- What it does: the moving rear edge of one side of a V-tail. It steers an unmanned aircraft in pitch and yaw.
- Datum: the hinge line, and the face of the fixed tail root at its inner end.
- The opening is 531 mm long. The tail's trailing edge is parallel to the hinge line, 52 mm behind it.
- The fixed skins end at the hinge line, 7.6 mm either side of it at the inner end and 6.3 mm at the outer.
- A fixed web stands 2.5 mm ahead of the hinge line.
- Three hinges, at 65, 275 and 485 mm, have 4 mm shanks that reach 18 mm behind the hinge line.
- A control horn at 18 mm has two 2.9 mm pegs, 10 and 20 mm behind the line. They enter from below and end at the middle of the thickness.
- Swing ±25°. Air load about 0.16 N m about the hinge at 25 m/s, all held by the horn.
- Outdoors, in light rain. 120 a year.

Because the hinge line and trailing edge are parallel, one constant section serves the whole length. That allows a sawn and bevelled spruce strip, with no mould and no inner ribs. It weighs about 374 mm² × 528 mm × 0.43 g/cm³ = 85 g, and paint keeps the wet out.

The horn sits at one end, so twist matters. The solid wedge, 12.6 mm thick at the front and 2.4 mm at the rear, twists about 0.4° under 0.16 N m.

Its thickness suits the outer end, where it lies flush; at the inner end it sits 1.3 mm below the skins. The front face is 3 mm behind the hinge line with bevelled corners, and stays 0.3 mm behind the skins' edges at full swing. End gaps are about 2 mm.

The hinge shanks get 4.1 mm holes, 16 mm deep. The horn's pegs get 3.1 mm holes right through, so that the same part, turned over, serves the other side. The pegs fill only the lower half, which alone would leave the upper 5 to 6 mm of each hole open to rain, in bare spruce. So once the horn is glued in, the rest of each hole is filled flush with thickened epoxy and painted over.

CAD program (OpenSCAD, mm):

```openscad
// Ruddervator. x runs outward along the hinge line, with the fixed root's face at x = 185; y points forward, and z across the thickness.

$fn = 96;

eps = 0.01;
FLAP_CHORD = 52;
RUDDER_FROM = 187;
RUDDER_TO = 715;
RUDDER_HORN = 203;
RUDDER_HINGES = [250, 460, 670];
RUDDER_SECTION = [[-3, 5.6], [-4.5, 6.3], [-FLAP_CHORD, 1.2], [-FLAP_CHORD, -1.2], [-4.5, -6.3], [-3, -5.6]];
HORN_PEGS = [-10, -20];


// Holes for hinge shanks and horn pegs
module surface_holes(hinges, horn, peg_depth) {
    for (x = hinges)
        translate([x, -3 + eps, 0])
            rotate([90, 0, 0])
                cylinder(d = 4.1, h = 16 + eps);
    for (y = HORN_PEGS)
        translate([horn, y, -8])
            cylinder(d = 3.1, h = peg_depth);
}


difference() {
    translate([RUDDER_FROM, 0, 0])
        rotate([90, 0, 90])
            linear_extrude(RUDDER_TO - RUDDER_FROM)
                polygon(RUDDER_SECTION);

    // The peg holes go right through, to serve either side; above the pegs they are filled with epoxy and painted over
    surface_holes(RUDDER_HINGES, RUDDER_HORN, 16);
}
```
